Close the top of a robot vacuum's fan and join it to the dust bin above. Datum: the housing's rim plane, on the fan's axis.

- Housing opening: radius 29.1 about (-2, 0) from 0 to 180°, radius 34.1 about (3, 0) from 180 to 270°, then a duct along +x from y = -34.1 to -7.9, and radius 27.1 about the axis from there back to 0°. The corner between this arc and the duct is rounded to 2.4 mm. Walls 1.4 mm. The duct ends on a radius of 107.2 about (-52, 30).
- Screws of 2.6 mm, heads 2.2 mm high, at (29.2, 10.6), (-2.9, 33), (-31.8, -14.8) and (3.3, -37.9).
- Impeller: 50 mm across. Its blade edges rise from z = -0.7 at the rim to 1.8 at radius 16.5.
- Bin: outlet 24 mm across at z = 5.9. A foam ring, 30 mm across and 3 mm thick, must be squeezed by a third; it pushes with 5 N.
- The shell's floor is at z = 4.3, with a 36 mm hole on the axis.

No 12 mm fingertip may reach the blades. 100,000 a year.

Foam of 3 mm squeezed to 2 mm puts its seat at 3.9 mm, but the screw heads need a plate much lower. A cone joins the two levels. The plate is 1.5 mm thick, so the heads end at 3.7 mm, under the shell's floor.

The cone also serves the fan. Its inner face runs parallel to the blade edges, 0.7 mm above them, so little air slips back over the blades. It ends in a flat ring 33 mm across, which stays 0.4 mm under the shell's floor and carries the foam; only the foam reaches up through the hole.

The inlet is 24 mm, like the bin's outlet. Six curved bars of 1.1 mm run from a 6 mm hub. The largest ball that passes between them is under 8 mm, so a fingertip stays out.

A lip 0.8 mm deep and 1 mm wide drops inside the housing's wall with 0.2 mm of play. It centres the cover and makes the leak path longer. The part is moulded in ABS, with the sprue on the grille's hub, from where the bars feed the rest.

CAD program (CadQuery, mm):

```python
"""Fan cover. Heights (_H) are above the floor that the robot sweeps: the housing's rim plane lies at 39.3."""

import math
import cadquery as cq

WALL = 1.6
THIN = 1.4  # walls of the small housings
DRAFT = 1
LEAST_DRAFT = 0.5
BIG_SCREW = 2.6
CLEAR = 0.3  # clearance holes over the screw
BODY_R = 110
FAN_X, FAN_TURN = 60, 30  # the duct is turned toward the middle of the rear
FAN_WALL_H = 39.3
FAN_TOP_H = 40.8
INLET_H = 43.2
TONGUE_R, SCROLL_R, OUTLET_R, DUCT_W, DUCT_END_R = 27, 29, 34, 26, 107.2
FAN_EARS = [(29.2, 10.6), (-2.9, 33), (-31.8, -14.8), (3.3, -37.9)]
FAN_EAR_D = 6.6
INLET_D, SEAT_D, GRILLE_BARS = 24, 33, 6
IMPELLER_D = 50
SHROUD = [(IMPELLER_D / 2, FAN_WALL_H), (SEAT_D / 2, INLET_H - THIN)]


def slope(degrees):
    return math.tan(math.radians(degrees))


def polar(r, degrees):
    return r * math.cos(math.radians(degrees)), r * math.sin(math.radians(degrees))


def turned(*profile):
    """A revolve about z through (radius, height) corners."""
    return cq.Workplane("XZ").polyline(profile).close().revolve(360, (0, 0, 0), (0, 1, 0))


def scroll_outline(grow, height):
    """A volute of three arcs that opens into a straight duct along x."""
    tongue, scroll, outlet = TONGUE_R + grow, SCROLL_R + grow, OUTLET_R + grow
    first = TONGUE_R - SCROLL_R
    second = first - SCROLL_R + OUTLET_R
    side, far = DUCT_W - OUTLET_R + grow, BODY_R - FAN_X + DUCT_W
    # the nose between duct and tongue is rounded about (nose_x, nose_y)
    nose_r = 2.5 - grow
    reach, nose_y = tongue + nose_r, side + nose_r
    nose_x = math.sqrt(reach**2 - nose_y**2)
    return (
        cq.Workplane("XY", origin=(0, 0, height))
        .moveTo(tongue, 0)
        .threePointArc((first, scroll), (first - scroll, 0))
        .tangentArcPoint((second, -outlet), relative=False)
        .lineTo(far, -outlet)
        .lineTo(far, side)
        .lineTo(nose_x, side)
        .tangentArcPoint((nose_x * tongue / reach, nose_y * tongue / reach), relative=False)
        .tangentArcPoint((tongue, 0), relative=False)
        .close()
    )


def drafted_scroll(grow, start, end, lean=DRAFT):
    """The volute as a solid from start, narrowing toward end."""
    foot = scroll_outline(grow, start).val()
    tip = scroll_outline(grow - abs(end - start) * slope(lean), end).val()
    return cq.Workplane(obj=cq.Solid.makeLoft([foot, tip], True))


def curved_vane(inner, outer, sweep_angle, thick, height):
    """A strip bent to an arc, from radius inner on x back to radius outer."""
    arc = cq.Edge.makeThreePointArc(
        cq.Vector(*polar(inner, 0)),
        cq.Vector(*polar((inner + outer) / 2, -0.42 * sweep_angle)),
        cq.Vector(*polar(outer, -sweep_angle)),
    )
    centre = arc.arcCenter()

    def side(t, way):
        middle = arc.positionAt(t)
        point = middle + (middle - centre).normalized() * (way * thick / 2)
        return point.x, point.y

    return (
        cq.Workplane("XY", origin=(0, 0, height))
        .moveTo(*side(0, -1))
        .threePointArc(side(0.5, -1), side(1, -1))
        .lineTo(*side(1, 1))
        .threePointArc(side(0.5, 1), side(0, 1))
        .close()
    )


under, foot = INLET_H - THIN, IMPELLER_D / 2 + 0.5

lip = drafted_scroll(-0.1, FAN_WALL_H, FAN_WALL_H - 0.8, 10).cut(
    scroll_outline(-1.1, FAN_WALL_H - 0.8).extrude(0.8)
)

ears = (
    cq.Workplane("XY", origin=(0, 0, FAN_WALL_H))
    .pushPoints(FAN_EARS)
    .circle(FAN_EAR_D / 2)
    .extrude(FAN_TOP_H - FAN_WALL_H, taper=DRAFT)
)
screw_holes = (
    cq.Workplane("XY", origin=(0, 0, FAN_WALL_H))
    .pushPoints(FAN_EARS)
    .circle((BIG_SCREW + CLEAR) / 2)
    .extrude(FAN_TOP_H - FAN_WALL_H)
)

# Trims the duct to the inside of the shell.
duct_end = (
    cq.Workplane("XY", origin=(*polar(FAN_X, 180 - FAN_TURN), FAN_WALL_H - 1))
    .circle(DUCT_END_R)
    .extrude(FAN_TOP_H - FAN_WALL_H + 1, taper=LEAST_DRAFT)
)

cover = (
    drafted_scroll(WALL, FAN_WALL_H, FAN_TOP_H)
    .union(ears)
    .cut(screw_holes)
    .union(lip)
    .intersect(duct_end)
    .union(turned((0, FAN_TOP_H), (foot, FAN_TOP_H), (SEAT_D / 2, INLET_H), (0, INLET_H)))
    .cut(turned((0, FAN_WALL_H), *SHROUD, (INLET_D / 2, under), (INLET_D / 2, INLET_H), (0, INLET_H)))
    .union(cq.Workplane("XY", origin=(0, 0, under)).circle(3).extrude(THIN))
)
vane = curved_vane(2.4, INLET_D / 2 + 0.8, 50, 1.1, under).extrude(THIN)
for bar in range(GRILLE_BARS):
    cover = cover.union(vane.rotate((0, 0, 0), (0, 0, 1), bar * 360 / GRILLE_BARS))

result = cover
```
